- Turns a gear motor's rotation into the rocking of a small diaphragm pump.
- Datum: motor axis and mounting face, z along the shaft.
- Shaft: 4 mm, with a flat 1.5 mm from its axis from z 2.5 to its end at z 9.5.
- Two motor screws, heads 5 mm across, at 7.5 mm from the axis, reach z 4.2.
- Rocker: a forked end from z 11.5 to 16.5, with a slot that narrows from 4.30 mm to 4.19 mm on the way. The rocker's pivot is 37 mm from the motor axis.
- The diaphragms hang on the rocker 13 mm from its pivot and need 0.88 mm of movement either way.
- 90 rpm; 0.1 N m rated, 0.3 N m peak.
- Some splashes; no greasing after assembly. 100,000 a year.

The fork must move 0.88 × 37 / 13 = 2.5 mm either way. I put a 4 mm crank pin 2.65 mm from the axis, which runs in the fork's slot and reaches z 17, just past the fork.

The extra 0.15 mm makes up for the play. At mid-fork the slot is 4.24 mm wide and the drafted pin 3.95 mm, so 0.15 mm is lost either way. With a throw of 2.5 mm the diaphragms would move only (2.5 − 0.15) × 13 / 37 = 0.83 mm, 0.05 mm too little; with 2.65 mm they move (2.65 − 0.15) × 13 / 37 = 0.88 mm.

At 0.1 N m the pin pushes with 100 / 2.65 = 38 N. Taken at mid-fork, 2.8 mm from the pin's root, that bends it with 17 MPa, and 50 MPa at peak torque. Glass-filled nylon carries this, so pin and hub are one moulding and no steel pin has to be pressed in.

The hub is 9.5 mm across. It holds the whole root of the pin, which reaches 4.65 mm from the axis, and still passes between the screw heads. Its bore copies the shaft with its flat, 0.04 mm smaller in diameter. The cam is pressed on, and the flat takes the torque. The mould parts at the face under the pin.

The part in CadQuery (millimetres):

```python
"""Pump cam."""

import math
import cadquery as cq

DRAFT = 0.6
LEAD_IN = 0.35
CAM_THROW = 2.65  # 0.15 of it is lost to the play in the fork's slot


def flatted(wp, d, flat, grow=0):
    """A shaft or bore with a flat so far from its middle, toward +y."""
    r, y = d / 2 + grow, flat + grow
    x = math.sqrt(r * r - y * y)
    return wp.moveTo(-x, y).threePointArc((0, -r), (x, y)).close()


def drafted(d, length, draft=DRAFT):
    """The radius of a disc of diameter d after so long a draft."""
    return d / 2 - length * math.tan(math.radians(draft))


CAM_Z = (2.5, 11.2, 17)

hub, face, tip = CAM_Z

body = (
    cq.Workplane("XY", origin=(0, 0, hub))
    .circle(drafted(9.5, face - hub))
    .workplane(offset=face - hub)
    .circle(9.5 / 2)
    .loft(ruled=True)
)
pin = (
    cq.Workplane("XY", origin=(CAM_THROW, 0, face))
    .circle(4 / 2)
    .workplane(offset=tip - face)
    .circle(drafted(4, tip - face, 0.52))
    .loft(ruled=True)
)
bore = flatted(cq.Workplane("XY", origin=(0, 0, hub)), 3.96, 1.48).extrude(face - 1.5 - hub)

# A chamfer at the mouth of the bore
mouth = flatted(cq.Workplane("XY", origin=(0, 0, hub)), 4, 1.5, LEAD_IN)
lead_in = flatted(mouth.workplane(offset=LEAD_IN + 0.1), 4, 1.5, -0.1).loft(ruled=True)

result = body.union(pin).cut(bore).cut(lead_in)
```
